Please design the skirt that a suction pool cleaner rides on. It spreads the suction over the floor, holds the head down and turns freely round the foot.

Heights are from the floor, radii from the foot's axis. The foot's neck has a radius of 46.1 mm. Seven pads round it carry you on ledges at height 10, out to radius 51; a collar at 13.3 and two lugs, at 11.8 over radius 60 and 10.2 over radius 66, stop you from rising. You go on from below. A weight housing swings round 52 mm above the floor at radius 151.

The pump draws 5 m³/h, all of it past or through this part, and we want about 1.2 kPa of suction at the foot. It must ride over pebbles and steps, and not mark vinyl. Water is chlorinated. The carton allows 520 mm across. We need 30,000 a year.

It has to stretch over the pads, bend over pebbles and spare the liner, so I mould it in polyether TPU, Shore 90 A, with a plate 3.5 mm thick at most and 2 mm over the grooves. The hole is 93.2 mm across, with about 0.5 mm of clearance round the neck. The rim there is 2.5 mm thick, which leaves 0.8 mm of play under the collar.

For 1.2 kPa I need about 1,600 mm² of inlet. Six 10 mm holes, the small holes over the raised middle, and 36 grooves of 15 by 1.5 mm to the edge give that. Without support the middle would sag and shut them, so 18 low runners stand under it.

Thirty-six fins, tall and short in turn, slope up and outward so that the edge climbs a step. They reach 460 mm across and 31 mm high, clear of the weight. The disc is moulded fins up, and the fins have 1.5 degrees of draft to leave the mould.

CAD program (build123d, mm):

```python
"""Disc."""

import math
from build123d import *

RIB_SLOPE = math.tan(math.radians(1))
DISC_T = 3.5
DISC_HOLE_R, DISC_RIM_R, DISC_RIM_T = 46.6, 53, 2.5  # the rim that runs in the foot's groove
PLATFORM_R, PLATFORM_Z = 70, 9
RAMP_R, RAMP_RISE = 128, 4.5
RUNNERS, RUNNER_T, RUNNER_R = 18, 2.4, (76, 122)
GROOVE_W, GROOVE_H = 15, 1.5  # under each valley between the fins, from the hollow to the edge
VALLEY_R = 187
FIN_PAIRS = 18
FIN_T, FIN_DRAFT = 3.8, 1.5
TALL_FIN = dict(root=173, toe=205, tip=(225.5, 26.5), tip_r=4.5)
SHORT_FIN = dict(root=179, toe=210, tip=(214, 14), tip_r=7)
LOBE_FLANK = (7, 1.7)  # how far in from a lobe's tip, and how many degrees aside
HOLE_GROUPS = 6
BIG_HOLE_D, BIG_HOLE_AT = 10, (85, 30)  # radius, angle
SMALL_HOLE_D = 4.5
SMALL_HOLES = [(93, 0), (122, 0), (151, 0), (112, 19), (112, 41), (136, 25), (136, 35), (160, 30)]
CHANNEL_H = 10


def section(points, base=0):
    """Half section of a round piece from (radius, station) corners; the piece's origin lies at station base."""
    with BuildSketch(Plane.XZ) as half:
        with BuildLine():
            Polyline([(r, s - base) for r, s in points], close=True)
        make_face()
    return half.sketch


def rib(points, width, root, tip, base=0):
    """A narrow strip of a round section, centred on +x: width at station root, and thinning by its draft toward station tip."""
    reach = max(r for r, _ in points) + 1
    with BuildPart() as strip:
        revolve(section(points, base).rotate(Axis.Z, -30), Axis.Z, 60)
        with BuildSketch(Plane.YZ):
            over = math.copysign(1, tip - root)
            thin = width / 2 - abs(tip - root + 2 * over) * RIB_SLOPE
            Polygon((-width / 2, root - over - base), (width / 2, root - over - base), (thin, tip + over - base), (-thin, tip + over - base), align=None)
        extrude(amount=reach, both=True, mode=Mode.INTERSECT)
    return strip.part


def polar(r, angle):
    return r * math.cos(math.radians(angle)), r * math.sin(math.radians(angle))


def tangent_point(point, centre, radius, side):
    reach = Vector(point) - Vector(centre)
    turn = side * math.degrees(math.acos(radius / reach.length))
    return Vector(centre) + reach.normalized().rotate(Axis.Z, turn) * radius


def fin_outline(root, toe, tip, tip_r):
    with BuildSketch(Plane.XZ) as outline:
        with BuildLine():
            upper, lower = tangent_point((root, DISC_T), tip, tip_r, -1), tangent_point((toe, 0), tip, tip_r, 1)
            Polyline(upper, (root, DISC_T), (root, 0), (toe, 0), lower)
            ThreePointArc(lower, Vector(tip) + Vector(polar(tip_r, 45)), upper)
        make_face()
    return outline.sketch


def fin(sizes):
    high = sizes["tip"][1] + 2 * sizes["tip_r"]
    thin = FIN_T / 2 - high * math.tan(math.radians(FIN_DRAFT))
    with BuildPart() as blade:
        extrude(fin_outline(**sizes), FIN_T, both=True)
        with BuildSketch(Plane.YZ):
            Polygon((-FIN_T / 2, 0), (FIN_T / 2, 0), (thin, high), (-thin, high), align=None)
        extrude(amount=2 * sizes["toe"], mode=Mode.INTERSECT)
    return blade.part


def groove():
    """A shallow waterway in the disc's underside, along +x."""
    with BuildPart() as way:
        with BuildSketch(Plane.YZ.offset(RAMP_R - 2 * GROOVE_W)):
            Polygon((-GROOVE_W / 2 - 0.4, -GROOVE_H), (GROOVE_W / 2 + 0.4, -GROOVE_H), (GROOVE_W / 2 - 0.2, GROOVE_H), (0.2 - GROOVE_W / 2, GROOVE_H), align=None)
        extrude(amount=SHORT_FIN["toe"] - RAMP_R + 2 * GROOVE_W)
    return way.part


pitch = 180 / FIN_PAIRS
with BuildPart() as disc:
    # scalloped plate, with a lobe under each fin
    with BuildSketch():
        with BuildLine():
            toes = [(TALL_FIN, SHORT_FIN)[k % 2]["toe"] - 0.3 for k in range(2 * FIN_PAIRS + 1)]
            for k in range(2 * FIN_PAIRS):
                start, end = k * pitch, (k + 1) * pitch
                Spline(polar(toes[k], start), polar(toes[k] - LOBE_FLANK[0], start + LOBE_FLANK[1]), polar(VALLEY_R, start + pitch / 2),
                       polar(toes[k + 1] - LOBE_FLANK[0], end - LOBE_FLANK[1]), polar(toes[k + 1], end), tangents=[polar(1, start + 90), polar(1, end + 90)])
        make_face()
        Circle(RAMP_R, mode=Mode.SUBTRACT)
    extrude(amount=DISC_T)
    # ramp, platform, and the cone up to the rim that runs in the foot's groove
    under, top = PLATFORM_Z - DISC_RIM_T, CHANNEL_H + DISC_RIM_T
    revolve(section([(RAMP_R, 0), (RAMP_R, DISC_T), (PLATFORM_R + 2, RAMP_RISE + DISC_RIM_T), (PLATFORM_R + 1, PLATFORM_Z - 0.7), (PLATFORM_R, PLATFORM_Z), (PLATFORM_R - 3, PLATFORM_Z),
                     (DISC_RIM_R, top), (DISC_HOLE_R + 1, top), (DISC_HOLE_R, top - 1), (DISC_HOLE_R, CHANNEL_H + 0.4), (DISC_HOLE_R + 0.4, CHANNEL_H), (DISC_RIM_R, CHANNEL_H),
                     (PLATFORM_R - 3.5, under), (PLATFORM_R - 2, under), (PLATFORM_R + 1, RAMP_RISE)]), Axis.Z)
    with PolarLocations(0, 2 * FIN_PAIRS, pitch / 2):
        add(groove(), mode=Mode.SUBTRACT)
    # runners hold the ramp off the floor under suction; those in line with a big hole start behind it
    for k in range(RUNNERS // HOLE_GROUPS):
        angle = pitch + k * 360 / RUNNERS
        inner, outer = BIG_HOLE_AT[0] + BIG_HOLE_D / 2 if angle == BIG_HOLE_AT[1] else RUNNER_R[0], RUNNER_R[1]
        with PolarLocations(0, HOLE_GROUPS, angle):
            add(rib([(inner + RAMP_RISE, 0), (outer, 0), (outer, DISC_T / 2), (inner - 1, RAMP_RISE + 1)], RUNNER_T, RAMP_RISE + 1, 0))
    for sizes, start in ((TALL_FIN, 0), (SHORT_FIN, pitch)):
        with PolarLocations(0, FIN_PAIRS, start):
            add(fin(sizes))
    with BuildSketch():
        with PolarLocations(0, HOLE_GROUPS):
            with Locations(polar(*BIG_HOLE_AT)):
                Circle(BIG_HOLE_D / 2)
            with Locations([polar(*at) for at in SMALL_HOLES]):
                Circle(SMALL_HOLE_D / 2)
    extrude(amount=PLATFORM_Z, mode=Mode.SUBTRACT)

result = disc.part
```
